The front end of a servo motor bolts to the machine, carries the main bearing and closes the housing. Stations run back from the flange face.

- Machine face: 190 mm square, spigot 180 j6 and 4 mm high, four M12 bolts on a 215 mm circle, fitted from behind.
- Housing, at 70 mm: register bore 178 mm, 9 mm deep; M8 threads on the same 215 mm circle and diagonals. A 1.5 mm cord in its end face, inside the screws, seals against the shield's flat back face.
- Shaft seal 55 x 7 mm, from 8 mm. It is pressed in last, from the front.
- Bearing 80 x 18 mm, from 20 to 38 mm, put in from behind. A cap with four M4 threads on a 90 mm circle clamps it, with screws from the front.
- End winding: 124 to 161 mm across, reaching forward to 50 mm.
- M8 lifting eyebolt on top, 15 mm back and 37 mm left.
- Bearing load 2.6 kN across; torque 111 N m. IP64.
- 3,000 a year.

Bolts and screws share a circle, so they must share a line. Each 14 mm bolt hole runs on as the way in for an M8 screw, whose head seats on a foot at 60 mm. Between that 8 mm head and the 12 mm flange, a corner pocket leaves 40 mm, enough for an M12 x 30 bolt.

The pockets open outward, so the die needs four corner slides. Gravity casting in A356 suits these thick sections. The riser stands in the seal's bore, and its 54 mm neck disappears when that is bored to 55 mm.

The bearing hub hangs on a 7 mm web with four 4.5 mm ribs toward the corners, where the load leaves. A 2 mm lip, 53 mm in the bore, stops the seal and still lets a press sleeve and circlip through. The room behind is 167 to 170 mm wide and clears the end winding by over 3 mm. Seats, spigot and register are turned after casting. A boss fills the pocket's edge under the eyebolt.

The model, in CadQuery:

```python
"""Front shield.

The origin lies on the shaft's axis, in the flange face. z points forward to the machine, so stations behind the face are negative;
y points up, and x to the right as seen from the shaft end. Names in _X are stations along z, and EYE_Y is a place along x.
"""

import math
import cadquery as cq

BODY = 190
HALF = BODY / 2
EDGE_CHAMFER = 21
EDGE_R = 2
SEAM = 0.5  # chamfer at the joints of the body
LEAD_IN = 0.8
FRONT_L = 70
CLEAR = {2.5: 2.9, 3: 3.4, 4: 4.5, 5: 5.5, 6: 6.6, 8: 9}  # clearance holes
CAST_STOCK = 1.2
REGISTER_D = 178
REGISTER_PLAY = 0.04
REGISTER_L = 8
FRONT_BEARING = (40, 80, 18)  # 6208, locating
FRONT_BEARING_X = -20
SEAL_D = 55
SEAL_W = 7
SEAL_X = -8
RING_RELIEF_D = 71
CAP_SCREW, CAP_CIRCLE = 4, 90
CAP_SEAL_T, CAP_SPOT_D = 1, 7.5  # a bonded washer seals each cap screw
BOLT_CIRCLE, BOLT_HOLE = 215, 14
SPIGOT_D, SPIGOT_H = 180, 4
FLANGE_T, FOOT_T, SPOT_STOCK, FLANGE_CHAMFER = 12, 10, 1.8, 0.8
BOLT_SEAT_D, BOLT_SEAT_SWEEP_D, BOLT_SEAT_H = 26, 80, 6  # flat seats for M12 washers behind the flange, DIN 974
BOLT_SEAT_CIRCLE = BOLT_CIRCLE - BOLT_SEAT_D + BOLT_SEAT_SWEEP_D
POCKET_FLOOR, POCKET_R, POCKET_DRAFT = 93.5, 4, 1.5
DISH_D, DISH_FLOOR_D, DISH_Z = 169, 164, -14
BOSS_FOOT_D, BOSS_D, BOSS_Z = 110, 103, -8
STEP_D, STEP_Z = 78, -7
MOAT_D, MOAT_W, MOAT_DEPTH = 63.5, 2.5, 1.2  # drip groove round the seal
EJECTOR_D, EJECTOR_DEPTH = 9, 0.4
FRONT_WEB_Z, FRONT_HUB_D, FRONT_HUB_Z = -21, 103, -40
FRONT_ROOM_D, FRONT_MOUTH_D = 167, 170
SEAL_STOP_D, SEAL_STOP_T = 53, 2  # it passes the bearing's press sleeve and the opened circlip
FEEDER_D = 54  # the hub's riser stands in the seal's bore, and is bored away
FRONT_RIB_T, FRONT_RIB_Z = 4.5, -35
EYE_X = -15
EYE_Y = -37
EYE_COLLAR_D = 20
EYE_THREAD = 8
EYE_TAP_DEPTH, EYE_BOSS_H = 15, 12
CORNER_SCREW = 8
PITCH = {2.5: 0.45, 3: 0.5, 4: 0.7, 5: 0.8, 6: 1, 8: 1.25, 12: 1.75}
TAP_DRILL = {2.5: 2.05, 3: 2.5, 4: 3.3, 5: 4.2, 6: 5, 8: 6.8, 12: 10.2}


def polar(radius, degrees):
    return radius * math.cos(math.radians(degrees)), radius * math.sin(math.radians(degrees))


def diagonals(circle):
    """Four places on a circle, toward the body's corners."""
    return [polar(circle / 2, 45 + 90 * k) for k in range(4)]


def slope(length, degrees):
    return length * math.tan(math.radians(degrees))


def half_section(outline):
    """The face to revolve about z, from (diameter, z) or (diameter, z, fillet radius)."""
    points = [(d / 2, z) for d, z, *_ in outline]
    section = cq.Sketch().polygon(points + points[:1])
    for d, z, *radius in outline:
        if radius:
            section = section.reset().vertices(cq.NearestToPointSelector((d / 2, z, 0))).fillet(radius[0])
    return cq.Workplane("XZ").placeSketch(section)


def turned(outline):
    return half_section(outline).revolve(360, (0, 0, 0), (0, 1, 0))


def body_outline():
    """The square with four chamfered edges that shield, housing and cover share."""
    return cq.Sketch().rect(BODY, BODY).vertices().chamfer(EDGE_CHAMFER).reset().vertices().fillet(EDGE_R)


def drill_depth(d, tapped):
    """A blind hole is drilled two pitches deeper than its thread."""
    return tapped + 2 * PITCH[d]


def blind_thread(d, depth):
    """A tapped blind hole that goes down from z = 0."""
    core, floor = TAP_DRILL[d], -drill_depth(d, depth)
    return turned([(0, 0), (d, 0), (d, -depth), (core, -depth), (core, floor), (0, floor - slope(core / 2, 20))])


def rib_pockets(hub_d, rim_d, rib_t, depth, root_r):
    """The drafted, filleted pockets between a shield's four ribs; they go up from z = 0."""
    plan = (
        cq.Sketch()
        .circle(rim_d / 2)
        .circle(hub_d / 2, mode="s")
        .rect(rim_d + rib_t, rib_t, mode="s")
        .rect(rib_t, rim_d + rib_t, mode="s")
        .reset()
        .vertices()
        .fillet(root_r + 1.5)
    )
    return cq.Workplane("XY").placeSketch(plan).extrude(depth, taper=3).faces(">Z").edges().fillet(root_r)


OUTSIDE_D = 250  # clear of the body's corners
FRONT_TIP_Z = -FRONT_L - REGISTER_L
FOOT_Z = FOOT_T - FRONT_L
SEAL_STOP_Z = SEAL_X - SEAL_W
SPIGOT_OUTLINE = [(SPIGOT_D - 2 * LEAD_IN, SPIGOT_H), (SPIGOT_D, SPIGOT_H - LEAD_IN), (SPIGOT_D, 0)]
# the register, from the seat to the tip
REGISTER_OUTLINE = [
    (REGISTER_D - REGISTER_PLAY, -FRONT_L), (REGISTER_D - REGISTER_PLAY, FRONT_TIP_Z + LEAD_IN),
    (REGISTER_D - REGISTER_PLAY - 2 * LEAD_IN, FRONT_TIP_Z)]
SEAL_BORE = [(SEAL_D + 1, STEP_Z), (SEAL_D, SEAL_X), (SEAL_D, SEAL_STOP_Z), (SEAL_STOP_D, SEAL_STOP_Z)]
FRONT_BEARING_BORE = [
    (FRONT_BEARING[1] + 2 * LEAD_IN, FRONT_HUB_Z), (FRONT_BEARING[1], FRONT_HUB_Z + LEAD_IN), (FRONT_BEARING[1], FRONT_BEARING_X),
    (RING_RELIEF_D, FRONT_BEARING_X), (RING_RELIEF_D, SEAL_STOP_Z - SEAL_STOP_T), (SEAL_STOP_D, SEAL_STOP_Z - SEAL_STOP_T)]


def pocket_section():
    """A corner pocket, seen along its floor; its walls open outward for the die's slide."""
    reach = OUTSIDE_D / 2
    flare = slope(reach - POCKET_FLOOR, POCKET_DRAFT)
    front, back = -FLANGE_T - SPOT_STOCK, FOOT_Z + SPOT_STOCK
    return half_section([(2 * POCKET_FLOOR, front, POCKET_R), (2 * POCKET_FLOOR, back, POCKET_R), (2 * reach, back - flare), (2 * reach, front + flare)])


def front_shield_casting():
    stock = CAST_STOCK
    face, back, tip, hub = stock, -FRONT_L - stock, FRONT_TIP_Z - stock, FRONT_HUB_Z - stock
    casting = cq.Workplane("XY").placeSketch(body_outline()).extrude(face - back).translate((0, 0, back))
    # spigot and register
    casting = casting.union(turned([
        (0, SPIGOT_H + stock), (SPIGOT_D + 2 * stock, SPIGOT_H + stock), (SPIGOT_D + 3 * stock, face, 1.5), (BODY - 2, face),
        (BODY - 2, back), (REGISTER_D + 3 * stock, back, 2), (REGISTER_D + 2 * stock, tip), (0, tip)]))
    # dish with its boss, round the neck of the riser
    casting = casting.cut(turned([
        (FEEDER_D - stock, SPIGOT_H + stock), (DISH_D, SPIGOT_H + stock), (DISH_FLOOR_D, DISH_Z, 3), (BOSS_FOOT_D, DISH_Z, 3), (BOSS_D, BOSS_Z, 2),
        (STEP_D + 2, BOSS_Z), (STEP_D, STEP_Z),
        (MOAT_D + MOAT_W, STEP_Z), (MOAT_D + 1, STEP_Z - MOAT_DEPTH), (MOAT_D - 1, STEP_Z - MOAT_DEPTH), (MOAT_D - MOAT_W, STEP_Z),
        (FEEDER_D, STEP_Z, 0.9)]))
    # cored bearing seat, and the room for the end winding
    casting = casting.cut(turned([
        (0, FRONT_BEARING_X - stock), (FRONT_BEARING[1] - 3 * stock, FRONT_BEARING_X - stock, 2), (FRONT_BEARING[1] - 2 * stock, hub),
        (FRONT_HUB_D, hub), (FRONT_HUB_D + 0.5, FRONT_RIB_Z), (FRONT_ROOM_D, FRONT_RIB_Z), (FRONT_MOUTH_D, tip), (0, tip)]))
    # ribs from the hub to the wall
    pockets = rib_pockets(FRONT_HUB_D + 0.5, FRONT_ROOM_D, FRONT_RIB_T, FRONT_WEB_Z - FRONT_RIB_Z, 2)
    casting = casting.cut(pockets.rotate((0, 0, 0), (0, 0, 1), 45).translate((0, 0, FRONT_RIB_Z)))
    # corner pockets for the mounting bolts and the corner screws
    corner_pocket = pocket_section().extrude(HALF, both=True)
    for turn in range(45, 360, 90):
        casting = casting.cut(corner_pocket.rotate((0, 0, 0), (0, 0, 1), turn))
    # boss under the eyebolt
    casting = casting.union(cq.Workplane(obj=cq.Solid.makeCone(
        EYE_COLLAR_D / 2, EYE_COLLAR_D / 2 + slope(EYE_BOSS_H, 3), EYE_BOSS_H, cq.Vector(EYE_Y, HALF, EYE_X), cq.Vector(0, -1, 0))))
    # ejector marks
    for turn in range(0, 360, 90):
        x, y = polar(CAP_CIRCLE / 2, turn)
        casting = casting.cut(cq.Workplane(obj=cq.Solid.makeCone(
            EJECTOR_D / 2, EJECTOR_D / 2 - EJECTOR_DEPTH / 2, EJECTOR_DEPTH, cq.Vector(x, y, BOSS_Z), cq.Vector(0, 0, -1))))
    return casting


beyond = 2 * CAST_STOCK
# turned: flange face and spigot, back face and register, seats of seal and bearing
shield = (
    front_shield_casting()
    .cut(turned([(0, SPIGOT_H), *SPIGOT_OUTLINE, (OUTSIDE_D, 0), (OUTSIDE_D, SPIGOT_H + beyond), (0, SPIGOT_H + beyond)]))
    .cut(turned([(OUTSIDE_D, -FRONT_L), *REGISTER_OUTLINE, (0, FRONT_TIP_Z), (0, FRONT_TIP_Z - beyond), (OUTSIDE_D, FRONT_TIP_Z - beyond)]))
    .cut(turned([(0, FRONT_HUB_Z - beyond), (BOSS_FOOT_D, FRONT_HUB_Z - beyond), (BOSS_FOOT_D, FRONT_HUB_Z), *FRONT_BEARING_BORE, *SEAL_BORE[::-1],
                 (SEAL_BORE[0][0], SPIGOT_H), (0, SPIGOT_H)]))
)
# outer edges of the flange face
shield = (
    shield.edges()
    .filter(lambda e: abs(e.Center().z) < 1e-3 and math.hypot(e.Center().x, e.Center().y) > SPIGOT_D / 2)
    .chamfer(FLANGE_CHAMFER)
)
# seats of the mounting bolts
shield = shield.cut(
    cq.Workplane("XY", origin=(0, 0, -FLANGE_T))
    .pushPoints(diagonals(BOLT_SEAT_CIRCLE))
    .circle(BOLT_SEAT_SWEEP_D / 2)
    .extrude(-BOLT_SEAT_H)
)
# the bolt holes run on as spot faces for the corner screws
shield = (
    shield.pushPoints(diagonals(BOLT_CIRCLE))
    .cskHole(BOLT_HOLE, BOLT_HOLE + 2 * SEAM, 90, -FOOT_Z)
    .pushPoints(diagonals(BOLT_CIRCLE))
    .hole(CLEAR[CORNER_SCREW], FRONT_L)
    .pushPoints(diagonals(CAP_CIRCLE))
    .cboreHole(CLEAR[CAP_SCREW], CAP_SPOT_D, CAP_SEAL_T - BOSS_Z, -FRONT_HUB_Z)
)
shield = shield.cut(
    blind_thread(EYE_THREAD, EYE_TAP_DEPTH)
    .rotate((0, 0, 0), (1, 0, 0), -90)
    .translate((EYE_Y, HALF, EYE_X))
)

result = shield
```
